The first gear of a toy's drive sits on the motor shaft and turns a crown gear at right angles. Distances run from the motor's front face along the shaft.

- Shaft: 2.0 mm diameter, plain, ends at 9 mm; the motor's bearing boss ends at 1.6 mm.
- Crown gear: 30 teeth, module 0.5, to be driven at 3 to 1. Its teeth lie between 5.0 and 6.2 mm; their roots are 3.25 mm from the shaft's axis, their tips 2.25 mm.
- Speed up to 9,400 rpm; stall torque 0.0022 N·m.
- It must not slip or creep along the shaft, and should run quietly with light grease.
- Needed: 20,000 a year.

Three to one against 30 teeth means 10 teeth. So few would be undercut, so the profile is shifted outward by 0.25 module. Against a full rack it would take 0.41; here 0.25 is enough, because the crown's teeth reach in only to 2.25 mm from the shaft's axis, and the involute can serve them down to 2.21 mm. The tip radius becomes 3.08 mm, which leaves 0.17 mm to the crown's roots.

Acetal runs quietly and can be moulded with teeth and bore in one half of the mould, so they stay concentric. The bore is 1.97 mm, a 0.03 mm press on the shaft, and straight but for a 0.2 mm lead-in, so that nearly all of it grips. About 1 mm of wall remains under the teeth. The stretch is 1.5 %, or roughly 35 to 40 MPa of hoop stress. Friction then holds tens of times the 2.2 N·mm of a stall, which leaves room for the plastic to relax.

The length of 5 mm gives the press fit its grip; the crown's teeth use only 1.2 mm of it.

The model, in build123d:

```python
"""Motor pinion. z = 0 is its end toward the motor, 2.6 mm from the motor's front face."""

from math import acos, cos, degrees, pi, radians, sin, tan
from build123d import *

LEAD_IN, LAND = 0.2, 0.8  # a hole is straight over its land, and drafted from there to its mouth; this pinion's bore is land all along, so it has no draft
DRAFT = 1
BORE_DRAFT = 0.6
MODULE, PRESSURE, SHIFT, ADDENDUM, THINNING = 0.5, 20, 0.25, 0.9, 0.06
MOTOR_TEETH = 10
MOTOR_PINION_LONG = 5
MOTOR_PINION_BORE = 1.97


def polar(radius, angle, centre=(0, 0)):
    return centre[0] + radius * cos(radians(angle)), centre[1] + radius * sin(radians(angle))


def lean(height, angle=DRAFT):
    return height * tan(radians(angle))


def bore(diameter, height, land=LAND):
    """A hole from z = 0 up to a face: a straight land, a drafted length and a lead-in."""
    r, neck = diameter / 2, height - LEAD_IN
    wall = [(r, land), (r + lean(neck - land, BORE_DRAFT), neck)] if land < neck else [(r, neck)]
    with BuildPart() as part:
        with BuildSketch(Plane.XZ):
            Polygon((0, 0), (r, 0), *wall, (r + LEAD_IN, height), (0, height), align=None)
        revolve(axis=Axis.Z)
    return part.part


def spur(teeth, shift, addendum=ADDENDUM):
    """An involute outline with a tooth on +x."""
    pitch, angle = MODULE * teeth / 2, radians(PRESSURE)
    base, tip, root = pitch * cos(angle), pitch + MODULE * (addendum + shift), pitch - MODULE * (1.25 - shift)
    thickness = MODULE * (pi / 2 + 2 * shift * tan(angle)) - THINNING

    def flank(r, side):
        at = acos(min(base / r, 1))
        return polar(r, side * degrees(thickness / 2 / pitch + tan(angle) - angle - tan(at) + at))

    start, foot = max(base, root - 0.05), root - 0.2
    with BuildSketch() as tooth:
        with BuildLine():
            for side in (1, -1):
                ThreePointArc(*[flank(r, side) for r in (start, (start + tip) / 2, tip)])
            Line(flank(tip, 1), flank(tip, -1))
            Polyline(flank(start, 1), flank(foot, 1), flank(foot, -1), flank(start, -1))
        make_face()
    with BuildSketch() as outline:
        Circle(root)
        with PolarLocations(0, teeth):
            add(tooth.sketch)
    return outline.sketch


with BuildPart() as part:
    extrude(spur(MOTOR_TEETH, SHIFT), MOTOR_PINION_LONG, dir=(0, 0, 1))
    with Locations(Location((0, 0, MOTOR_PINION_LONG), (180, 0, 0))):
        add(bore(MOTOR_PINION_BORE, MOTOR_PINION_LONG, land=MOTOR_PINION_LONG), mode=Mode.SUBTRACT)

result = part.part
```
